A motor and its plugs hang below a robot's elbow, facing the weld. Shield them from spatter and knocks from the front, the front left and below. The back stays open for cables and a second motor.

Datum: the right-hand of two M5 screws in the underside of a level plate, x forward, y left, z up.

- Second screw: 72 mm to the left. Both also hold the plate, and come out to free the cover.
- Motor: 60 mm square, hanging 105 mm down, its axis 88 mm behind and 46 mm left. Its plugs are on its left side, 72 and 93 mm down; their leads need 35 mm beyond it.
- The cover also carries an M20 panel socket and an M12 gas union, reached from the left, and a clamp (M4) for an 18 mm harness, about 70 mm to the right at plate height.
- The swinging upper arm passes 86 mm to the right.
- The elbow's casting stands behind the cover on the right: a web from 12 to 38 mm to the right, its front 56 mm behind, and a stop boss from 18 to 56 mm. At its left end the boss is rounded to a 20 mm radius, and its front, 46 mm behind and 51 mm down, runs on down 39 mm and back 6 mm; 2° of draft narrows it to the right.

1,500 a year.

Spatter burns into plastic, so this is steel: 2 mm S235, laser-cut, bent and powder-coated. One blank with six bends makes it, without welds.

A lip on top, 86 mm wide, takes the two screws. Its holes are 6 mm, so that the cover can shift 0.5 mm on its M5 screws to make up for bending errors. From there the front panel leans back by 28° and the next one by 10°, following the motor down; a floor 68 mm deep closes the underside.

The left side is folded back from the front, 121 mm from the datum, which leaves the leads their room. It is at most 62 mm deep, so the motor's rear half stays open to that side above the plugs. It has a 20.3 mm hole for the socket and a 12.3 mm hole for the gas union. A short flange stiffens the lower panel's other edge.

On its own, the left side would end too high: 64 mm below the plate at the motor's axis, while the plugs sit 72 and 93 mm down, so both would lie open to the front left. The floor's left edge is therefore folded up, 74 mm high in front and 85 mm at the back, and laps the side from within by at least 5 mm. It leaves the leads 37 mm beside the motor. The lower panel reaches 2 mm past it, so that the 2 mm slit between them doesn't face the front left.

To the right the front panel grows an ear with a 4.5 mm hole for the harness clamp. The ear ends 10 mm short of the upper arm.

A notch in the front panel's lower edge runs on to the panel's right edge and keeps it 2.9 mm off the stop boss. If the notch ended at the web, the panel would be 9 mm longer to the right of it and clear the boss by only 0.8 mm there; 1° of bending error moves that edge 1.2 mm, so some covers would touch.

The model, in FreeCAD:

```python
"""Elbow cover.

The origin is on the front panel's outer face: x runs left, y down the panel, z inward.
The brief's datum lies at (-14, -8.8, -10).
"""

import math
import FreeCAD as App
import Part
from FreeCAD import Vector

CLEAR = {3: 3.4, 4: 4.5, 5: 5.5, 6: 6.6, 8: 9, 10: 11, 12: 13.5, 16: 18}
ROUND_CUT = 20
UNION_CUT = 12
J4_PLATE_SCREWS = [(166, -14), (166, 58), (42.5, 14), (42.5, 56)]
COVER_T, COVER_X, COVER_LEAN, COVER_Y = 2, 153, 28, (-72, -22, 103)
COVER_FACES, COVER_FOLDS, COVER_TAB = (74, 66, 68), (-18, 84), 19
TOOL_SOCKET_AT, UNION_AT = (34, 24), (4, 22)  # on the cover's side
COVER_EAR = (-82, -16)
CLIP_SCREW = 4


def closed(bends):
    """A face from corners, each a point or the three points of an arc, joined by lines."""
    edges = []
    for here, following in zip(bends, bends[1:] + bends[:1]):
        if len(here) == 3:
            edges.append(Part.Arc(*here).toShape())
        if (following[0] - here[-1]).Length > 1e-6:
            edges.append(Part.LineSegment(here[-1], following[0]).toShape())
    return Part.Face(Part.Wire(edges))


def outline(points):
    """A polygon of (x, y) or (x, y, corner radius)."""
    tips, bends = [Vector(p[0], p[1], 0) for p in points], []
    for k, (tip, point) in enumerate(zip(tips, points)):
        r = point[2] if len(point) > 2 else 0
        if not r:
            bends.append([tip])
            continue
        a, b = (tips[k - 1] - tip).normalize(), (tips[(k + 1) % len(tips)] - tip).normalize()
        half = a.getAngle(b) / 2
        bends.append([tip + a * (r / math.tan(half)),
                      tip + (a + b).normalize() * (r / math.sin(half) - r),
                      tip + b * (r / math.tan(half))])
    return closed(bends)


def disc(d, x=0, y=0):
    return Part.Face(Part.Wire([Part.Circle(Vector(x, y, 0), Vector(0, 0, 1), d / 2).toShape()]))


class Panel:
    def __init__(self, face, holes=(), flanges=()):
        self.face, self.holes, self.flanges = face, holes, flanges


class Flange:
    """On the edge a to b; its x runs from b to a, its y away from the bend."""

    def __init__(self, a, b, angle, panel):
        self.a, self.b, self.angle, self.panel = a, b, angle, panel


def hinge_of(flange):
    (ax, ay), (bx, by) = flange.a, flange.b
    return App.Placement(Vector(bx, by, 0), App.Rotation(Vector(0, 0, 1), math.degrees(math.atan2(ay - by, ax - bx))))


def bend_centre(flange, t):
    return Vector(0, 0, 2 * t if flange.angle > 0 else -t)


def flange_frame(flange, t):
    turn = App.Rotation(Vector(1, 0, 0), flange.angle)
    return hinge_of(flange) * App.Placement(Vector(0, 0, 0), turn, bend_centre(flange, t))


def pierced(panel, t):
    plate = panel.face.extrude(Vector(0, 0, t))
    for hole in panel.holes:
        plate = plate.cut(hole.extrude(Vector(0, 0, t)))
    return plate


def fold(panel, t, place=App.Placement()):
    """The solids of a panel, its bends and its flanges."""
    solids = [pierced(panel, t).transformed(place.toMatrix())]
    for flange in panel.flanges:
        edge = place * hinge_of(flange)
        length = math.dist(flange.a, flange.b)
        section = Part.Face(Part.makePolygon([Vector(0, 0, 0), Vector(length, 0, 0), Vector(length, 0, t),
                                              Vector(0, 0, t), Vector(0, 0, 0)]))
        axis = Vector(1 if flange.angle > 0 else -1, 0, 0)
        bend = section.revolve(bend_centre(flange, t), axis, abs(flange.angle))
        solids.append(bend.transformed(edge.toMatrix()))
        solids += fold(flange.panel, t, place * flange_frame(flange, t))
    return solids


def holes(points, d):
    return [disc(d, *p) for p in points]


def elbow_cover_panel():
    """x runs across the elbow, y down the slanted front; the flanges at the sides and the bottom fold inward, the lip on top outward."""
    (right, step, left), (front, chin, floor) = COVER_Y, COVER_FACES
    ear, lug = COVER_EAR, (J4_PLATE_SCREWS[0][1] - 7, J4_PLATE_SCREWS[1][1] + 7)
    wide = left - step - 6
    guard = Panel(outline([(0, 0), (47, 0), (47, 3), (50, 3), (57, 70, 2), (30, 70), (0, 84, 6)]))  # stands inside the side's lower edge and shields the motor's plugs
    underside = Panel(outline([(0, 0), (wide - 6, 0), (wide - 6, floor, 3), (0, floor, 3)]), (), [Flange((wide - 6, 3), (wide - 6, 50), 90, guard)])
    lower = Panel(outline([(0, 0), (wide, 0), (wide, 3), (wide + 3, 3), (wide + 3, chin - 3), (wide - 3, chin - 3), (wide - 3, chin), (3, chin), (3, chin - 3), (3, 3), (0, 3)]), (),
                  [Flange((wide - 3, chin), (3, chin), COVER_FOLDS[1], underside), Flange((3, chin - 3), (3, 6), 90, Panel(outline([(0, 0), (chin - 9, 0), (chin - 9, 48, 3), (0, 14, 3)])))])
    side = Panel(outline([(0, 0), (front - 6, 0), (front - 6, 12, 3), (front - 34, 62, 6), (-18, 44, 6), (-18, 6, 3), (0, 6)]), [disc(ROUND_CUT + 0.3, *TOOL_SOCKET_AT), disc(UNION_CUT + 0.3, *UNION_AT)])
    lip = Panel(outline([(0, 0), (lug[1] - lug[0], 0), (lug[1] - lug[0], COVER_TAB, 3), (0, COVER_TAB, 3)]), holes([(7, COVER_HOLE), (lug[1] - lug[0] - 7, COVER_HOLE)], CLEAR[5] + 0.5))
    face = outline([(lug[0], 0), (lug[1], 0), (left - 3, 0), (left - 3, 3), (left, 3), (left, front - 3), (left - 3, front - 3), (left - 3, front), (step + 3, front), (step, front),
                    (step, front - 12, 2), (right, front - 12, 3), (right, 36), (ear[0] - 8, ear[1] + 4, 3),
                    (ear[0] - 8, ear[1] - 22, 3), (ear[0] + 8, ear[1] - 22, 3), (ear[0] + 8, ear[1] - 2), (right + 8, -3), (lug[0] - 4, -3, 2), (lug[0] - 4, 2), (lug[0], 2)])
    return Panel(face, [disc(CLEAR[CLIP_SCREW], *ear)], [Flange((lug[0], 0), (lug[1], 0), COVER_LEAN - 90, lip), Flange((left, 3), (left, front - 3), 90, side),
                                                Flange((left - 3, front), (step + 3, front), COVER_FOLDS[0], lower)])


LEAN = math.radians(COVER_LEAN)
COVER_HOLE = J4_PLATE_SCREWS[0][0] - COVER_X - COVER_T * math.cos(LEAN)
COVER_PANEL = elbow_cover_panel()

solids = fold(COVER_PANEL, COVER_T)

result = solids[0].multiFuse(solids[1:]).removeSplitter()
Part.show(result)
```
